A small servo motor lies inside a robot's forearm, and the gear that it drives is in an oil bath further along. Link the two.

Distances from the motor's mounting face:

- 28.5 to 38.5 mm: clamp hub of a disc coupling, 10 mm bore.
- 156 to 160 mm: lip seal 10 × 16 × 4 mm, which holds the oil back.
- 161 to 166 mm: ball bearing 10 × 19 × 5 mm.
- 166.5 to 181.5 mm: a gear with a 9 mm bore, chamfered 0.5 mm at both ends, and a 3 mm keyway, held by a washer on the end.

The part is pushed in through bearing and seal from the gear's side, and must not cut the lip. It carries 1.3 N m continuously and 3.3 N m at peak, in both directions, at up to 5,000 rpm. Twist at peak should stay under half a degree. 400 are made a year.

Torque is small, so the bearing and coupling settle the diameter: 10 mm over most of the length, and 9 mm under the gear. At 3.3 N m, the 130 mm between coupling and gear twist by about 0.3°.

The plain end goes in first. It has a cone from 8.5 to 10 mm that opens the seal's lip gently, and the key seat at the other end never passes it.

The shaft is turned from 42CrMo4, which can be hardened where the lip runs; the shank is then ground for seal, bearing and clamp hub. A collar of 12 mm diameter, from 166 to 166.5 mm, fills the gap between bearing and gear, and stops the gear. The key seat is 12 mm long and 1.8 mm deep.

The shaft ends at 181 mm, half a millimetre inside the gear. The washer, held by an M3 screw in the shaft's end, therefore bears on the gear and clamps it against the collar.

A plain step from 10 to 9 mm gives the gear no flat seat: it is 0.5 mm high, and the 0.5 mm chamfer in the gear's bore takes up all of it, so that the gear would rest on a sharp edge, which would crush and let the screw's grip fade. The collar offers a flat ring 1 mm wide, and still 0.7 mm when tumbling has broken its edge by the usual 0.3 mm. The screw pulls with about 2 kN, which shears the collar's foot, 10 mm across and 0.5 mm thick, with about 130 MPa; that is little for 42CrMo4.

The collar stays on the gear's side when the shaft is pushed in, so it never meets the seal, and it touches only the bearing's inner ring. The corner between shank and collar must have a radius of 0.3 mm at most, so that this ring can lie flat.

The model, in FreeCAD:

```python
"""J6 drive shaft."""

import FreeCAD as App
import Part
from FreeCAD import Vector

PX = Vector(1, 0, 0)
LEAD_IN = 0.5
MOTOR_PLATE_X = (680, 690)
J6_MOTOR_X = 524
J6_MOTOR_REACH = 25
COUPLING_Z = (15, 38.5)
COUPLING_HUB = 10


def stack(start, *sections):
    """A stepped solid along z: where it starts, then (lower diameter, upper diameter, where that ends)."""
    solids = []
    for d0, d1, end in sections:
        base = Vector(0, 0, start)
        if d0 == d1:
            solids.append(Part.makeCylinder(d0 / 2, end - start, base))
        else:
            solids.append(Part.makeCone(d0 / 2, d1 / 2, end - start, base))
        start = end
    return solids[0].multiFuse(solids[1:]).removeSplitter()


def keyway(x, start, end, width, height):
    """A round-ended slot along z, from its floor at x outwards."""
    r = width / 2
    low, high = start + r, end - r
    a, b = Vector(x, -r, low), Vector(x, -r, high)
    c, d = Vector(x, r, high), Vector(x, r, low)
    outline = Part.Wire([
        Part.LineSegment(a, b).toShape(),
        Part.Arc(b, Vector(x, 0, end), c).toShape(),
        Part.LineSegment(c, d).toShape(),
        Part.Arc(d, Vector(x, 0, start), a).toShape(),
    ])
    return Part.Face(outline).extrude(PX * height)


def tapped_hole(top, d, pitch, depth, over=1):
    """The thread, the drilled core under it and the drill's tip."""
    core = round(d - pitch + 0.01, 1)
    deep = depth + 1.6 * pitch
    return stack(top - deep - 0.3 * core,
                 (0, core, top - deep),
                 (core, core, top - depth),
                 (d, d, top + over))


J6_SHAFT_END = MOTOR_PLATE_X[0] - J6_MOTOR_X + J6_MOTOR_REACH
J6_SHAFT_KEY = (J6_SHAFT_END - 13, J6_SHAFT_END - 1)
J6_SHAFT_D, J6_SHAFT_START = 10, COUPLING_Z[1] - COUPLING_HUB
J6_COLLAR = (12, 0.5)  # diameter, length: it fills the gap between bearing and gear, and reaches past the chamfer in the gear's bore
J6_GEAR_SEAT_D = 9 - 0.01

shaft = stack(J6_SHAFT_START - 2,
              (J6_SHAFT_D - 1.5, J6_SHAFT_D, J6_SHAFT_START),
              (J6_SHAFT_D, J6_SHAFT_D, J6_SHAFT_END - 14.5 - J6_COLLAR[1]),
              (J6_COLLAR[0], J6_COLLAR[0], J6_SHAFT_END - 14.5),
              (J6_GEAR_SEAT_D, J6_GEAR_SEAT_D, J6_SHAFT_END - LEAD_IN),
              (J6_GEAR_SEAT_D, J6_GEAR_SEAT_D - 2 * LEAD_IN, J6_SHAFT_END))

shaft = shaft.cut(keyway(4.5 - 1.8, J6_SHAFT_KEY[0], J6_SHAFT_KEY[1], 3, 1.8 + 1))
shaft = shaft.cut(tapped_hole(J6_SHAFT_END, 3, 0.5, 8))

result = shaft
Part.show(result)
```
